- Connects the crane's sling to a 2 t plate lifting clamp.
- Datum: its lower pin, 15.8 diameter, y up along the pull, mm.
- It swings between two links that stand 20.3 apart.
- The sling's end link needs a 50 opening and goes round a section of at most 25.
- With the clamp open, the body's top edge stands up to 57 above the pin, and the sling end must stay above it.
- Straight pull: 19.6 kN, proof-tested at twice that.
- When a flat plate is turned, the piece leans on a round sleeve, which touches it 34 from the pin. The sling then pulls with 9.8 kN at 50° to its length.
- Rain, scale dust and knocks.
- Yearly number: 1,500.

Stock plate of 19 mm fits between the links with 0.6 mm a side, so the whole piece can be laser-cut flat. The eye has a 59 bore and is 98 across. Its rim of 19.5 suits the sling link, and a 3 mm chamfer eases the bore where the link bears. With the eye's centre 111 above the pin, the rim begins at 62, clear of the body.

Straight pull is mild at the pin hole: 19.6 kN over (40 - 16) × 19 mm gives 43 MPa. The eye's rim works harder. Taken as a ring of 39.25 mean radius, it bends under the link by 19.6 kN × 39.25 mm / π = 245 N·m, which over 19.05 × 19.5² / 6 = 1,207 mm³ makes 203 MPa, and 406 MPa in the proof test. The curve and the chamfer add about a quarter at the bore, so some 510 MPa there, against a yield near 900 MPa at 35 HRC. Turning a plate decides the shank. Its width of 40 sees 9.8 kN × sin 50° × 77 mm / 5,080 mm³ = 114 MPa where it leans on the sleeve. A radius of 14 leads it into the eye.

I choose 42CrMo4 at 35 HRC, which resists dents from chain and sleeve. The outer edges are rounded by 2 mm, and the piece is painted.

The part in FreeCAD (millimetres):

```python
"""Shackle."""

import math

import FreeCAD as App
import Part
from FreeCAD import Vector

THICK = 19.05
SMALL_HOLE = 16
EYE_D = 98
EYE_BORE = 59
EYE_AT = 111
EYE_CHAMFER = 3
SHANK_W = 40
NECK_R = 14
SHACKLE_EDGE = 2

# where the sides of the shank meet the eye
neck_y = EYE_AT - math.sqrt((EYE_D / 2) ** 2 - (SHANK_W / 2) ** 2)

foot_left = Vector(-SHANK_W / 2, 0, 0)
foot_right = Vector(SHANK_W / 2, 0, 0)
neck_right = Vector(SHANK_W / 2, neck_y, 0)
neck_left = Vector(-SHANK_W / 2, neck_y, 0)

outline = Part.Wire([
    Part.Arc(foot_left, Vector(0, -SHANK_W / 2, 0), foot_right).toShape(),
    Part.LineSegment(foot_right, neck_right).toShape(),
    Part.Arc(neck_right, Vector(0, EYE_AT + EYE_D / 2, 0), neck_left).toShape(),
    Part.LineSegment(neck_left, foot_left).toShape(),
])
shackle = Part.Face(outline).extrude(Vector(0, 0, THICK))

# The upright edges at the neck
neck_edges = [
    e for e in shackle.Edges
    if e.BoundBox.ZLength > THICK / 2 and e.CenterOfMass.y > neck_y / 2
]
shackle = shackle.makeFillet(NECK_R, neck_edges)

# The outer edges of the top and bottom faces
outer_edges = [e for e in shackle.Edges if e.BoundBox.ZLength < THICK / 2]
shackle = shackle.makeFillet(SHACKLE_EDGE, outer_edges)

shackle = shackle.cut(Part.makeCylinder(EYE_BORE / 2, THICK, Vector(0, EYE_AT, 0)))
bore_edges = [
    e for e in shackle.Edges
    if isinstance(e.Curve, Part.Circle) and abs(e.Curve.Radius - EYE_BORE / 2) < 1e-4
]
shackle = shackle.makeChamfer(EYE_CHAMFER, bore_edges)

shackle = shackle.cut(Part.makeCylinder(SMALL_HOLE / 2, THICK))

result = shackle
Part.show(result)
```
